Fixed half of a clamp that holds a welding torch of 20 to 32 mm diameter. The datum is the torch's axis when the two halves are shut face to face.

The loose half lies opposite. Two M8 swing bolts, 33 mm either side of the axis, draw the halves together with up to 1 kN each. One pivots in this half on an 8 mm pin, 8.5 mm behind the meeting face; its eye is 18 mm across and 9 mm thick. The other swings in from the loose half and is tightened against this half's back.

Behind, a 20 mm steel stem turns in an elbow whose face is 54 mm from the datum. This half must be fixed to the stem for good and turn with it. Spatter and radiant heat are normal. 600 a year, one each.

The shape has a vee, two forks and a round collar, so I cast it by the investment process in A356 and machine only the holes and the collar's face.

The vee is 10 mm deep and 28 mm wide. With a matching half it holds anything from about 17 to 36 mm, so a 20 mm torch is gripped before the faces meet. Each end has a 9.4 mm slot for a swing bolt, and one has the 8 mm pin hole. The jaw is 32 mm tall along the torch, which keeps it from rocking. Behind the vee's root 11 mm of jaw is left. Even without the collar's help, 1 kN some 27 mm outside the torch's contact gives about 42 MPa there.

A 30 mm collar reaches back to 53.9 mm, just clear of the elbow. It has a 20 mm socket, 20 mm deep, with a 4 mm cross hole that pins the stem. The casting is fed through this collar, its heaviest part.

The part in build123d (millimetres):

```python
"""Torch clamp."""

from typing import NamedTuple
from build123d import *

PITCH = {3: 0.5, 4: 0.7, 5: 0.8, 6: 1, 8: 1.25}
CLEAR = {3: 3.4, 4: 4.5, 5: 5.5, 6: 6.6, 8: 9}
LEAD_IN = 0.5
SUNK_HEAD = 2.24  # ISO 10642 head, in thread diameters
ARM_X = 33
ELBOW_Z = (-29, 15)
STEM_D, CLAMP_X, CLAMP_L, CLAMP_H, CLAMP_T, CLAMP_PIN, CLAMP_FORK = 20, -50, 84, 32, 17, 33, 9.4
UP = (0, 0, 1)
DOWN = (0, 0, -1)
RIGHT = (1, 0, 0)
LEFT = (-1, 0, 0)
ON_BASE = (Align.CENTER, Align.CENTER, Align.MIN)


def on(at, z=UP, x=None):
    """The place of a piece that stands at a point with its z along a direction."""
    return Plane(origin=at, z_dir=z, x_dir=x).location


def outline(points, plane=Plane.XY):
    with BuildSketch(plane) as sketch:
        with BuildLine():
            Polyline(*points, close=True)
        make_face()
    return sketch.sketch


def post(d, length, at, along=UP, mode=Mode.ADD):
    with Locations(on(at, along)):
        Cylinder(d / 2, length, align=ON_BASE, mode=mode)


def block(xs, ys, zs, mode=Mode.ADD):
    with Locations((min(xs), min(ys), min(zs))):
        Box(*(abs(b - a) for a, b in (xs, ys, zs)), align=Align.MIN, mode=mode)


def inside_corners(part):
    solid, corners = part.solid(), []
    for edge in solid.edges():
        normals = [face.normal_at(edge @ 0.5) for face in solid.faces() if edge in face.edges()]
        if len(normals) == 2 and normals[0].dot(normals[1]) < 0.98 and solid.is_inside(edge @ 0.5 + (normals[0] - normals[1]) * 0.1):
            corners.append(edge)
    return ShapeList(corners)


def blend(part, r):
    """Fillets every inside corner of a casting."""
    fillet(inside_corners(part), r)


class Bore(NamedTuple):
    """A hole. kind: plain, reamed, flat (flat floor), bored (flat floor, to a fit), pointed (ends in the drill's point), dot (the point of a spot drill), tapped (through), blind (tapped) or sunk (countersunk, for a screw of size d). lead: the chamfer at its mouth."""
    kind: str
    d: float
    depth: float
    at: tuple
    along: tuple = DOWN
    lead: float = 0

    @property
    def drill(self):
        return {"tapped": round(self.d - PITCH.get(self.d, 0) + 0.01, 1), "blind": round(self.d - PITCH.get(self.d, 0) + 0.01, 1), "sunk": CLEAR.get(self.d)}.get(self.kind, self.d)

    @property
    def drilled(self):
        return self.depth + (1.6 * PITCH[self.d] if self.kind == "blind" else 0)


def drill(bores):
    for bore in bores:
        r = bore.drill / 2
        wall = {"tapped": [(bore.d / 2, 0), (bore.d / 2, bore.depth), (0, bore.depth)],
                "blind": [(bore.d / 2, 0), (bore.d / 2, bore.depth), (r, bore.depth), (r, bore.drilled), (0, bore.drilled + 0.36 * r)],
                "pointed": [(r, 0), (r, bore.depth), (0, bore.depth + 0.6 * r)],
                "dot": [(r, 0), (0, bore.depth)],
                "sunk": [(SUNK_HEAD * bore.d / 2, 0), (r, SUNK_HEAD * bore.d / 2 - r), (r, bore.depth), (0, bore.depth)],
                }.get(bore.kind, [(r + bore.lead, 0), *[(r, bore.lead)] * (bore.lead > 0), (r, bore.depth), (0, bore.depth)])
        place = on(bore.at, bore.along)
        revolve(outline([(0, 0), *wall], Plane(place * Plane.XZ.location)), Axis(bore.at, bore.along), mode=Mode.SUBTRACT)


STEM_SHOULDER = ARM_X + ELBOW_Z[0] - CLAMP_X - 0.1
STEM_COLLAR = 30
STEM_SOCKET = 20
STEM_FOOT, STEM_PIN = STEM_SHOULDER - STEM_SOCKET, STEM_SOCKET / 2
CLAMP_BORES = [Bore("reamed", 8, CLAMP_H, (CLAMP_T / 2, CLAMP_PIN, CLAMP_H / 2), lead=0.4)]
COLLAR_BORES = [Bore("bored", STEM_D, STEM_SOCKET, (STEM_SHOULDER, 0, 0), LEFT, LEAD_IN), Bore("reamed", 4, STEM_COLLAR, (STEM_FOOT + STEM_PIN, 0, STEM_COLLAR / 2))]
FORK_ROOT, CLAMP_BACK, VEE_DEPTH, VEE_W = CLAMP_PIN - 10, CLAMP_T + 4, 10, 14


def clamp_casting(collar_end=0):
    """A vee jaw with its face on x = 0 and a fork at each end."""
    half = [(VEE_DEPTH, 0), (0, VEE_W), (0, CLAMP_L / 2), (CLAMP_T - 1.5, CLAMP_L / 2), (CLAMP_T, CLAMP_L / 2 - 1.5), (CLAMP_T, FORK_ROOT), (CLAMP_BACK, FORK_ROOT - 4)]
    with BuildPart() as part:
        extrude(outline(half + [(x, -y) for x, y in half[:0:-1]]), CLAMP_H / 2, both=True)
        blend(part, 2)
        for side in (-1, 1):
            block((0, CLAMP_L), (side * FORK_ROOT, side * CLAMP_L), (-CLAMP_FORK / 2, CLAMP_FORK / 2), Mode.SUBTRACT)
        if collar_end:
            post(STEM_COLLAR, collar_end - CLAMP_T, (CLAMP_T, 0, 0), RIGHT)
            fillet(inside_corners(part).filter_by(GeomType.CIRCLE), 0.8)
    return part.part


with BuildPart() as part:
    add(clamp_casting(STEM_SHOULDER))
    drill(CLAMP_BORES + COLLAR_BORES)

result = part.part
```
